In a 160 V DC motor each carbon brush slides in a live brass sleeve, which must be held in an earthed aluminium housing. Depths run toward the commutator from the floor of a 27 mm recess.

- Housing: a slot 16 x 23 mm with 5.5 mm corners goes through the floor, which is 5.5 mm thick at its thinnest. A set screw presses on one short end.
- Sleeve: an M18 x 1 head stands in the recess from 2 mm above the floor. Below that it is a bar 9.6 mm wide. From 9.8 to 17.5 deep its foot reaches 8 mm to one side and 10.2 mm to the other, where a terminal screws on.
- A sponge ring, 24 mm across, seals on top with 10 N.
- The sleeve's cap is tightened with 0.5 N·m.
- Bare brass needs 5 mm of creepage and 3 mm of air to the housing.
- Carbon dust; well over 100 °C; 3,600 a year.

Heat and a screw that presses for years call for a thermoset, since a thermoplastic would creep. I press bakelite round the finished sleeve in a heated mould. It is then locked between the threaded head and the foot, with no glue in the load path.

The body is 15.8 x 22.8 mm and 9.8 mm deep, with 0.6° of draft. That leaves 0.1 mm a side in the slot for sealing epoxy, and the slot's shape takes the cap's 0.5 N·m.

A collar, 26 mm across and 2 mm thick, rests on the recess's floor and carries the sponge ring. Cap and ring cover the brass there, and the recess's wall is 13.5 − 9 = 4.5 mm away, more than the 3 mm of air.

Below the body a skirt of 14.4 x 19 mm goes on down to 17.5 mm and covers the sleeve's foot. Only the lug stands out of it, by 0.7 mm, so the terminal can touch brass there. From the lug it is at least 1 mm across the body's underside and then about 4 mm up its side to the housing, which makes the 5 mm of creepage.

The model, in FreeCAD:

```python
"""Brush holder."""

import math
import FreeCAD as App
import Part
from FreeCAD import Vector

HOLDER_SLOT_W, HOLDER_SLOT_L, HOLDER_SLOT_CORNER = 16, 23, 5.5  # it holds each brush square to the bars
HOLDER_L, HOLDER_COLLAR_D, HOLDER_COLLAR_T, HOLDER_PLAY, HOLDER_DRAFT = 9.8, 26, 2, 0.2, 0.6  # the play is filled with epoxy
SKIRT_W, SKIRT_L, SKIRT_CORNER = 14.4, 19, 3  # covers the sleeve's foot, all but its lug
SLEEVE_D, SLEEVE_TOP, SLEEVE_FOOT = 18, 7.85, 17.5  # M18 x 1 at the top
FOOT_D = 21.5
FOOT_W = 9.6
FOOT_LUG = 10.2
FOOT_HEEL = 8


def slope(angle):
    return math.tan(math.radians(angle))


def rounded_rectangle(width, length, radius, z):
    """The wire of a rounded rectangle, centred on the Z axis."""
    x, y = width / 2, length / 2
    cx, cy = x - radius, y - radius
    up = Vector(0, 0, 1)
    return Part.Wire([
        Part.makeLine(Vector(x, -cy, z), Vector(x, cy, z)),
        Part.makeCircle(radius, Vector(cx, cy, z), up, 0, 90),
        Part.makeLine(Vector(cx, y, z), Vector(-cx, y, z)),
        Part.makeCircle(radius, Vector(-cx, cy, z), up, 90, 180),
        Part.makeLine(Vector(-x, cy, z), Vector(-x, -cy, z)),
        Part.makeCircle(radius, Vector(-cx, -cy, z), up, 180, 270),
        Part.makeLine(Vector(-cx, -y, z), Vector(cx, -y, z)),
        Part.makeCircle(radius, Vector(cx, -cy, z), up, 270, 360),
    ])


def drafted_block(width, length, radius, top, bottom):
    """A rounded block that narrows downwards by the holder's draft."""
    inset = (top - bottom) * slope(HOLDER_DRAFT)
    return Part.makeLoft([
        rounded_rectangle(width, length, radius, top),
        rounded_rectangle(width - 2 * inset, length - 2 * inset, radius - inset, bottom),
    ], True, True)


def sleeve_outside():
    """The holder is moulded round the flats, and is shut in between the threaded head and the lug."""
    barrel = Part.makeCylinder(SLEEVE_D / 2, SLEEVE_TOP + HOLDER_L, Vector(0, 0, -HOLDER_L))
    foot = Part.makeCylinder(FOOT_D / 2, SLEEVE_FOOT - HOLDER_L, Vector(0, 0, -SLEEVE_FOOT))
    flats = Part.makeBox(FOOT_W, FOOT_HEEL + FOOT_LUG, SLEEVE_FOOT + SLEEVE_TOP, Vector(-FOOT_W / 2, -FOOT_HEEL, -SLEEVE_FOOT))
    return barrel.fuse(foot).common(flats).removeSplitter()


collar = Part.makeCone(HOLDER_COLLAR_D / 2 - HOLDER_COLLAR_T * slope(2), HOLDER_COLLAR_D / 2, HOLDER_COLLAR_T)
body = drafted_block(HOLDER_SLOT_W - HOLDER_PLAY, HOLDER_SLOT_L - HOLDER_PLAY, HOLDER_SLOT_CORNER - HOLDER_PLAY / 2, 0, -HOLDER_L)
skirt = drafted_block(SKIRT_W, SKIRT_L, SKIRT_CORNER, -HOLDER_L, -SLEEVE_FOOT)
holder = collar.fuse(body).fuse(skirt).removeSplitter()
holder = holder.cut(sleeve_outside()).removeSplitter()

result = holder
Part.show(result)
```
